- Job: take the drive from a 12-tooth pinion and pass it to the last pinion of a servo, on the wheel's own axis.
- Datum: the wheel's axis, z 0 at its lower face.
- Driving pinion: module 0.3, 20 degrees, profile shift +0.4, 8.85 mm away, toothed from z -0.3 to 2.4. The ratio is 47:12.
- Driven pinion: 10 teeth of module 0.5, shift +0.4, turned down to 5.4 mm over 2.4 mm of its length. It enters from below and must turn with the wheel.
- Another gear turns under z -0.3; a fixed bush stands above z 2.55.
- A 6.6 mm shaft passes 10.75 mm from the axis; its R0.5 root fillet starts at z -0.3.
- Stall: 1.04 N m, 147 N at the teeth. The driven pinion has little play on its pin, too little to take up the wheel's run-out.
- Greased, sealed in. 5,000 a year.

The ratio fixes 47 teeth of module 0.3. Their shift of -0.4 answers the pinion's +0.4 and keeps the centres at 8.85 mm. It also brings the tip diameter to 14.46 mm, which passes the neighbouring shaft with 0.22 mm to spare, and its fillet with 0.18 mm.

I hob the wheel from 16MnCr5 and make it 2.4 mm wide, as long as the pinion's turned-down end. It keeps 0.3 mm from the gear below and 0.15 mm from the bush above.

The hole is broached to the shape of the pinion's teeth, 0.02 mm tight on the diameter. So flanks carry the 1.04 N m, and friction only holds the pieces for welding. A countersink on the lower face leads the pinion in. Wheel and pinion are then case-hardened together.

The wheel's teeth are thinned by 0.025 mm, which leaves room for its run-out.

The model, in CadQuery:

```python
"""Wheel 3."""

from math import acos, cos, pi, radians, sin, tan
import cadquery as cq

PRESSURE_ANGLE, OUTPUT_BACKLASH = 20, 0.01  # the backlash comes off each gear's teeth; the last mesh passes all of its own to the arm
WHEEL_3_BACKLASH = 0.025  # gear 3 has little play on its pin, so its wheel's teeth leave the room for its run-out


class Gear:
    def __init__(self, module, teeth, shift, backlash):
        self.module, self.teeth, self.shift, self.backlash = module, teeth, shift, backlash


WHEEL_3 = Gear(0.3, 47, -0.4, WHEEL_3_BACKLASH)
PINION_3 = Gear(0.5, 10, 0.4, OUTPUT_BACKLASH)


def tip_d(gear):
    return gear.module * (gear.teeth + 2 + 2 * gear.shift)


def root_d(gear):
    return tip_d(gear) - 4.5 * gear.module


WHEEL_3_W = 2.4


class Stub:
    def __init__(self, d, pilot, press):
        self.d, self.pilot, self.press = d, pilot, press


STUB_3 = Stub(5.4, 4.6, 0.02)
EDGE = 0.1


def polar(r, angle):
    return r * cos(angle), r * sin(angle)


def half_tooth(gear, r, thinner=0):
    """Half the angle that an involute tooth spans at radius r."""
    angle, pitch_r = radians(PRESSURE_ANGLE), gear.module * gear.teeth / 2
    there = acos(min(1, pitch_r * cos(angle) / r))
    thickness = gear.module * (pi / 2 + 2 * gear.shift * tan(angle)) - gear.backlash - thinner
    return thickness / (2 * pitch_r) + tan(angle) - angle - tan(there) + there


def teeth_plan(gear):
    """Involute teeth with round roots, the first on +X."""
    tip, root, step = tip_d(gear) / 2, root_d(gear) / 2, 2 * pi / gear.teeth
    foot = root + 0.22 * gear.module
    radii = [foot + (tip - foot) * k / 6 for k in range(7)]
    plan = cq.Workplane("XY")
    for k in range(gear.teeth):
        up, down = ([polar(r, k * step + side * half_tooth(gear, r)) for r in radii] for side in (-1, 1))
        plan = (
            plan.spline(up)
            .threePointArc(polar(tip, k * step), down[-1])
            .spline(down[::-1])
            .threePointArc(polar(root, (k + 0.5) * step), polar(foot, (k + 1) * step - half_tooth(gear, foot)))
        )
    return plan.close()


def socket_points(pinion, stub):
    """The broached hole of a wheel, which grips the turned-down teeth of its pinion."""
    outside, pilot = (stub.d - stub.press) / 2, stub.pilot / 2
    radii = [pilot + (outside - pilot) * k / 4 for k in range(5)]
    flank = [(r, half_tooth(pinion, r, stub.press / 2)) for r in radii]
    crest = [(outside, flank[-1][1] * k / 3) for k in range(-2, 3)]
    tooth = [(r, -a) for r, a in flank] + crest + flank[::-1]
    return [polar(r, 2 * pi * k / pinion.teeth + a) for k in range(pinion.teeth) for r, a in tooth]


def socket_mouth(stub):
    """The countersink that leads a stub into its wheel."""
    r, size = (stub.pilot - EDGE) / 2, (stub.d - stub.pilot) / 2 + EDGE
    return cq.Workplane(obj=cq.Solid.makeCone(r + size, r, size))


gear = WHEEL_3
width = WHEEL_3_W
pinion = PINION_3
stub = STUB_3

wheel = (
    teeth_plan(gear)
    .extrude(width)
    .cut(cq.Workplane("XY").circle(stub.pilot / 2).extrude(width))
    .cut(cq.Workplane("XY").polyline(socket_points(pinion, stub)).close().extrude(width))
    .cut(socket_mouth(stub))
)

result = wheel
```
